An electric motor drives a propeller through a closed can by two magnet rings. This part carries the inner ring on the motor's shaft, in dry air. Datum: the outer face of the motor's end bearing, z toward the propeller.
- Shaft: 8 mm, ends at z 32, with a flat 3.4 from the axis between z 21 and 29.
- Bearing: only its inner ring, 12.5 across, may be touched. The cover round it has an 18 mm hole up to z 2.
- Magnet ring: bore 20, outside 29, 30 long; it must sit from z 32 to 62.
- Can: bore 30 from z 2, floor at z 65.
- Torque 1.2 N·m steady; the magnets slip at 2.2. Up to 4,000 rpm, both ways.
- Must come off the shaft for service.
- Three per vehicle, 120 a year.

Everything here is round and must run true inside a 30 mm can, so the part is turned, with its 8 mm bore reamed. Free-cutting steel machines fast. It rusts easily, so it is nickel plated.

A nose 12 across and 4 long bears on the bearing's inner ring and clears the cover. The body is then 26 across, 2 mm inside the can. Its front shoulder at z 32 sets the magnet ring's place. The ring slides on a 19.94 seat and is glued. At slip the glue sees 2,200 / (2π x 10² x 30) = 0.12 MPa. The seat ends at z 62, 3 mm short of the can's floor.

One M4 set screw at z 25 bears on the shaft's flat, so the hub comes off with a key. Its hold at 2.2 N·m, reversing, is still to be tested.

The model, in OpenSCAD:

```openscad
// Coupling hub. Z 0 here is z 20 in the brief, so the nose starts at z -20.

$fn = 96;

SHIELD_AT = -27;
MAGNET_AT = 12;
MAGNET_L = 30;
HUB_SCREW = 5;

nose = SHIELD_AT + 7;
end = MAGNET_AT + MAGNET_L;

// A place on a cylinder about Z, looking outward.
module radial(angle, z, r) {
    rotate([0, 0, angle])
        translate([r, 0, z])
            rotate([0, 90, 0])
                children();
}

module drill(d, depth, above = 0.2) {
    translate([0, 0, -depth])
        cylinder(d = d, h = depth + above);
}

difference() {
    rotate_extrude()
        polygon([
            [4, nose], [6, nose],
            [6, nose + 4], [13, nose + 4],
            [13, MAGNET_AT], [9.97, MAGNET_AT],
            [9.97, end - 0.5], [9.47, end],
            [4, end]
        ]);

    radial(0, HUB_SCREW, 13)
        drill(4, 11);
}
```
